A walking toy's gearbox needs the middle reduction stage between a small motor and a leg. The part turns freely on a fixed 2 mm steel shaft.

Distances along the shaft are from the gearbox's middle.
- End stops: 0.8 and 15.7 mm.
- Driven by a 10-tooth pinion on a parallel shaft 10.5 mm away, with teeth from 7.9 to 15.5 mm. Below them it carries a crown wheel 17 mm across, from 3.8 to 6.25 mm.
- Drives a 32-tooth wheel 10.5 mm away on the other side, with teeth from 10.2 to 12.6 mm. Above it that wheel has a sleeve 3.6 mm across.
- All teeth: module 0.5, 20 degrees; pinions shifted by +0.3 and wheels by −0.3.
- Torque: 0.012 N m when the overload clutch slips. Speed: about 610 rpm.
- Greased, quiet, indoors.
- Two per toy, 120,000 a year.

The centre distances settle the teeth: 2 × 10.5/0.5 = 42, so a 32-tooth wheel meets the 10-tooth pinion, and a 10-tooth pinion meets the 32-tooth wheel. Both go on one sleeve, moulded in acetal, which runs quietly on greased steel and needs no cutting.

I put the wheel at 13 to 15.4 mm, above the neighbour's wheel, with 0.4 mm between them. Its tips pass the neighbour's sleeve by about 0.35 mm. The pinion, from 9.9 to 13 mm, covers the driven wheel's full width. Its tooth takes 0.012/0.0025 = 4.8 N; on 2.4 mm of face, with a form factor of 0.3, that is about 13 MPa.

The sleeve runs from 0.9 to 15.5 mm, nearly from stop to stop, so the gear hardly tilts or wanders. Beside the crown wheel it is about 3.65 mm across and clears the rim by only 0.18 mm, so it can't be made thicker there. The bore is 2.15 mm and flares at the outer end.

The model, in build123d:

```python
"""Second gear."""

from functools import cache
from math import acos, copysign, cos, degrees, pi, radians, sin, tan
from build123d import *

DRAFT = 0.7
MODULE, SHIFT, BACKLASH = 0.5, 0.3, 0.1
PINION = 10
SPUR = 32
GEAR_X = (0.9, 15.5)
SECOND_X = (13, 15.4)
THIRD_X = (10.2, 12.6)
IDLER = 2
SLEEVE = 3.6
GEAR_BORE = IDLER + 0.15


def turned(point, angle):
    c, s = cos(radians(angle)), sin(radians(angle))
    return point[0] * c - point[1] * s, point[0] * s + point[1] * c


def post(at, d, z0, z1, draft=DRAFT):
    """A round post or hole along Z, d across at z0, that widens toward z1 by the draft."""
    plane, high = Plane((*at, z0), x_dir=(1, 0, 0), z_dir=(0, 0, z1 - z0)), abs(z1 - z0)
    return Solid.make_cone(d / 2, d / 2 + high * tan(radians(draft)), high, plane) if draft else Solid.make_cylinder(d / 2, high, plane)


def teeth(count):
    """The outline of an involute gear; pinions are shifted outward, and wheels as far inward."""
    shift, pressure, r = SHIFT if count == PINION else -SHIFT, radians(20), MODULE * count / 2
    base, tip, root = r * cos(pressure), r + MODULE * min(1 + shift, 1.15), r - MODULE * (1.25 - shift)
    involute = lambda angle: tan(angle) - angle
    half = lambda at: degrees((pi / 2 + 2 * shift * tan(pressure)) / count - BACKLASH / 4 / r + involute(pressure) - involute(acos(min(base / at, 1))))
    foot, edges = max(base, root), []
    for k in range(count):
        on = lambda at, side, k=k: turned((at, 0), (k + 0.5 * (count == PINION)) * 360 / count + side * half(at))
        edges += [Edge.make_three_point_arc(on(foot, side), on((foot + tip) / 2, side), on(tip, side)) for side in (-1, 1)]
        edges += [Edge.make_line(on(tip, -1), on(tip, 1)), Edge.make_line(on(root, 1), on(root, -1, k + 1))]
        edges += [Edge.make_line(on(root, side), on(foot, side)) for side in (-1, 1) if foot > root + 0.01]
    face = Face(Wire(edges))
    return face if face.normal_at().Z > 0 else -face


def toothed(count, span):
    return Solid.extrude(Pos(0, 0, span[0]) * teeth(count), (0, 0, span[1] - span[0]))


def idler_gear(wheel, pinion, mouth):
    """A wheel and its pinion on one sleeve, which runs on a fixed shaft."""
    with BuildPart() as gear:
        add([*wheel, toothed(PINION, pinion)])
        middle = wheel[0].center().Z
        add([post((0, 0), SLEEVE - 0.1, end, middle, 1) for end in GEAR_X])
        add([post((0, 0), GEAR_BORE, *GEAR_X, 0), post((0, 0), GEAR_BORE, mouth + copysign(1.4, sum(GEAR_X) / 2 - mouth), mouth, 4)], mode=Mode.SUBTRACT)
    return gear.part


@cache
def make_second_gear():
    return idler_gear([toothed(SPUR, SECOND_X)], (THIRD_X[0] - 0.3, SECOND_X[0]), GEAR_X[1])


result = make_second_gear()
```
